If a robot's elbow overruns, a solid piece on its belt pulley must strike a buffer before anything else touches.

All sizes are from the elbow axis and the pulley's web face:

- The web carries the piece inside a round recess 104.4 mm across. The metal there can be tapped 11 mm deep.
- The arm's floor is 12 mm in front of the web face. A fixed boss, 79 mm across, fills the middle.
- Two polyurethane buffers stand in the ring between boss and recess, from 39.5 to 50.5 mm radius and from 2 to 12 mm in front of the web. Their striking faces are 211° apart.
- The elbow must swing 172° from touching one buffer to touching the other.
- The worst blow is 10 J over about 14 mm, roughly 1.5 kN.
- 150 a year.

The angle comes first: 211° between the buffers less 172° of swing leaves 39° for the dog. It is a plain ring sector, so both ends are radial and meet the buffers squarely.

The radii run from 40.5 to 52 mm. That clears the fixed boss by 1 mm and the recess by 0.2 mm, and covers 10 of the buffer's 11 mm. At 11 mm thick it stops 1 mm short of the arm's floor.

I mill it from C45 steel, tumble it to take off the sharp edges that would cut the polyurethane, and blacken it.

Three M4 screws with sunk heads hold it. At about 4 kN each and a friction of 0.15 they hold 1.8 kN against the 1.5 kN blow. Their counterbores end 1.6 mm from the striking faces, so three is as many as this length takes.

The part in build123d (millimetres):

```python
"""Elbow dog. The elbow axis is the x axis; the pulley's web face lies at x = 27, and the arm's floor is toward +x."""

import functools
import math
from dataclasses import dataclass
from build123d import *

X = Vector(1, 0, 0)
WEB_X = 21
WEB_T = 6
LUG_ANGLE = 30
LUG_HALF = 19.5
LUG_T = 11
LUG_ARC = (40.5, 52)
METRIC = {3: (0.5, 2.5, 3.4, 6.5, 5.5, 2.5), 4: (0.7, 3.3, 4.5, 8, 7, 3), 5: (0.8, 4.2, 5.5, 10, 8.5, 4), 6: (1, 5, 6.6, 11, 10, 5),
          8: (1.25, 6.8, 9, 15, 13, 6), 10: (1.5, 8.5, 11, 18, 16, 8), 12: (1.75, 10.2, 13.5, 20, 18, 10)}
CAP, SUNK, BUTTON, GRUB = "ISO4762", "ISO10642", "ISO7380", "ISO4026"
SUNK_HEAD = 2.24
DRILL_POINT = 140


def arm(r, angle, centre=(0, 0)):
    return centre[0] + r * math.cos(math.radians(angle)), centre[1] + r * math.sin(math.radians(angle))


def circle_of(x, d, angles, centre=(0, 0)):
    return [(x, *arm(d / 2, a, centre)) for a in angles]


def facing(spot, way):
    return Plane(origin=spot, z_dir=way).location


def across(x):
    return Plane.YZ.offset(x)


def spun(profile, axis=Axis.X):
    """A solid of revolution from (place along the axis, diameter) corners."""
    corners = [(a, d / 2, 0) if axis == Axis.X else (d / 2, 0, a) for a, d in profile]
    return Solid.revolve(Face(Wire.make_polygon(corners)), 360, axis)


def sink(spots, way, profile):
    """Cuts a round hole at each spot: (depth, diameter) corners from the mouth inward."""
    with Locations(*[facing(s, way) for s in spots]):
        add(spun([(profile[0][0], 0), *profile] + [(profile[-1][0], 0)] * (profile[-1][1] > 0), Axis.Z), mode=Mode.SUBTRACT)


def drill(spots, way, d, depth):
    sink(spots, way, [(0, d), (depth, d)])


def point_of(d, angle=DRILL_POINT):
    return d / 2 / math.tan(math.radians(angle / 2))


def tap(spots, way, m, depth, pitch=None):
    """A blind tapped hole, drilled three pitches deeper."""
    core, deep = m - pitch if pitch else METRIC[m][1], depth + 3 * (pitch or METRIC[m][0])
    sink(spots, way, [(0, m), (depth, m), (depth, core), (deep, core), (deep + point_of(core), 0)])


@dataclass
class Screws:
    """A row of like screws: spots on the outer face, the way they point, the thickness that they pass, and whether the heads are let in."""
    kind: str
    m: int
    length: int
    spots: list
    way: Vector
    grip: float
    let_in: bool = False

    @property
    def deep(self):
        return (self.m + 0.5) * self.let_in

    @property
    def thread_depth(self):
        return math.ceil(self.deep + self.length - self.grip + 1.5 * METRIC[self.m][0])

    def at(self, depth):
        return [Vector(s) + self.way * depth for s in self.spots]

    def clear(self, through=None):
        hole, bore, head = METRIC[self.m][2], METRIC[self.m][3], SUNK_HEAD * self.m
        mouth = [(0, head), ((head - hole) / 2, hole)] if self.kind == SUNK else [(0, bore), (self.deep, bore), (self.deep, hole)] if self.let_in else [(0, hole)]
        sink(self.spots, self.way, mouth + [(through or self.grip, hole)])

    def thread(self, through=None):
        if through:
            drill(self.at(self.grip), self.way, self.m, through)
        else:
            tap(self.at(self.grip), self.way, self.m, self.thread_depth)

    def copies(self, frame=Pos()):
        return [frame * facing(s, -self.way) * make_screw(self.kind, self.m, self.length) for s in self.at(self.deep)]

    def bought(self):
        return {"bought": f"{self.kind} M{self.m}x{self.length}", "finish": "blackened steel"}


LUG_SCREWS = Screws(CAP, 4, 16, circle_of(WEB_X + WEB_T + LUG_T, sum(LUG_ARC), [LUG_ANGLE + 12.5 * k for k in (-1, 0, 1)]), -X, LUG_T, True)


def sector(r0, r1, span, centre=(0, 0)):
    inner, outer = [[arm(r, t, centre) for t in (span[0], sum(span) / 2, span[1])] for r in (r0, r1)]
    return Face(Wire([Edge.make_three_point_arc(*outer), Edge.make_line(outer[2], inner[2]), Edge.make_three_point_arc(*inner[::-1]), Edge.make_line(inner[0], outer[0])]))


def hexagon(x0, x1, flats, plane=Plane.YZ):
    return Solid.extrude(plane.offset(x0) * Face(Wire.make_polygon([arm(flats / math.sqrt(3), a) for a in range(0, 360, 60)])), plane.z_dir * (x1 - x0))


@functools.cache
def make_screw(kind, m, length):
    pitch, head, key = METRIC[m][0], METRIC[m][4], METRIC[m][5]
    shank = [(-length, 0), (-length, m - 1.2 * pitch), (0.6 * pitch - length, m)]
    top, key, crown = {CAP: (m, key, [(0, m), (0, head), (0.9 * m, head), (m, head - 0.2 * m)]),
                       SUNK: (0, 0.62 * m, [(-(SUNK_HEAD - 1) * m / 2, m), (0, SUNK_HEAD * m)]),
                       BUTTON: (0.55 * m, 0.62 * m, [(0, m), (0, 1.9 * m), (0.08 * m, 1.9 * m), (0.3 * m, 1.6 * m), (0.47 * m, 1.15 * m), (0.55 * m, 0.78 * m)]),
                       GRUB: (0, m / 2, [(0, m)])}[kind]
    with BuildPart() as screw:
        add(spun([*shank, *crown, (top, 0)], Axis.Z))
        add(hexagon(top - (0.5 if kind in (CAP, GRUB) else 0.4) * m, top, key, Plane.XY), mode=Mode.SUBTRACT)
    return screw.part


with BuildPart() as dog:
    with BuildSketch(across(WEB_X + WEB_T)):
        add(sector(*LUG_ARC, (LUG_ANGLE - LUG_HALF, LUG_ANGLE + LUG_HALF)))
    extrude(amount=LUG_T)
    LUG_SCREWS.clear()

result = dog.part
```
